Wanted: the nozzle of an industrial filament printer. It melts and lays lines about 0.45 mm wide, often from plastic filled with metal powder, at up to 450 °C.

Heights are from the heater block's underside.
- Heater block: copper, 20 high, with an M6 x 1 thread right through.
- Feed tube: screwed in from above, its flat end at +14, bore 2. Nozzle and tube must seal against each other, since melt that leaks into the thread is hard to remove.
- Tip: at -6.
- Strand: 1.75 in diameter, pushed with up to 87 N, so the melt can reach 36 MPa.

The tip is dragged over a spring-steel wiper at each change of material. The nozzle is a wear part, changed hot with a small spanner from below. Each printer has two; plan 120 a year plus spares.

Metal powder would soon wear a brass orifice wide, so I use H13 tool steel, hardened to 50 HRC. It keeps its hardness at 450 °C. The nozzle is turned, its hexagon is milled, and it is blackened after hardening.

It is 20 mm long, from the tip to the feed tube's end. The hexagon's top stops 0.5 mm below the heater block. Tightening therefore presses the nozzle onto the tube, where it must seal, and never onto the block.

A 2 mm bore continues the tube's without a step. It ends in a drill-point cone and a 0.4 mm orifice, 0.8 mm long. The tip has a 1.2 mm flat that smooths the line.

Below the M6 thread a relief of 4.5 mm leaves 1.25 mm of wall. At 36 MPa of melt pressure its hoop stress is about 54 MPa. The hexagon is 7 mm across flats and 3 mm high, for a small spanner.

The model, in CadQuery:

```python
"""Nozzle. Here z = 0 lies 64 above the heater block's underside, so the tip is at -70."""

import math

import cadquery as cq

TIP = -70
STRAND_BORE = 2
ORIFICE = 0.4
NOZZLE_FLATS = 7
MELT_END = TIP + 1.3
HOT_Z = (-64, -44)
MELT_Z = -50
NOZZLE_RELIEF = (4.5, (HOT_Z[0] - 0.5, HOT_Z[0] + 1.5))


def hexagon(flats, span):
    return (
        cq.Workplane("XY", origin=(0, 0, min(span)))
        .polygon(6, flats / math.cos(math.pi / 6))
        .extrude(max(span) - min(span))
    )


def turn(corners):
    """Revolves (r, z) corners about z."""
    return cq.Workplane("XZ").polyline(corners).close().revolve(360, (0, 0, 0), (0, 1, 0))


def make_nozzle():
    head, r, neck, start = (TIP + 2.5, NOZZLE_RELIEF[1][0]), STRAND_BORE / 2, NOZZLE_RELIEF[0] / 2, NOZZLE_RELIEF[1][1]
    # M6 x 1
    nozzle = turn([(0, TIP), (0.6, TIP), (2.8, head[0]), (neck, head[1]), (neck, start), (3, start), (3, MELT_Z - 0.6), (2.4, MELT_Z), (0, MELT_Z)])
    bore = turn([(0, TIP), (ORIFICE / 2, TIP), (ORIFICE / 2, TIP + 0.8), (r, MELT_END), (r, MELT_Z), (0, MELT_Z)])
    return nozzle.union(hexagon(NOZZLE_FLATS, head)).cut(bore)


result = make_nozzle()
```
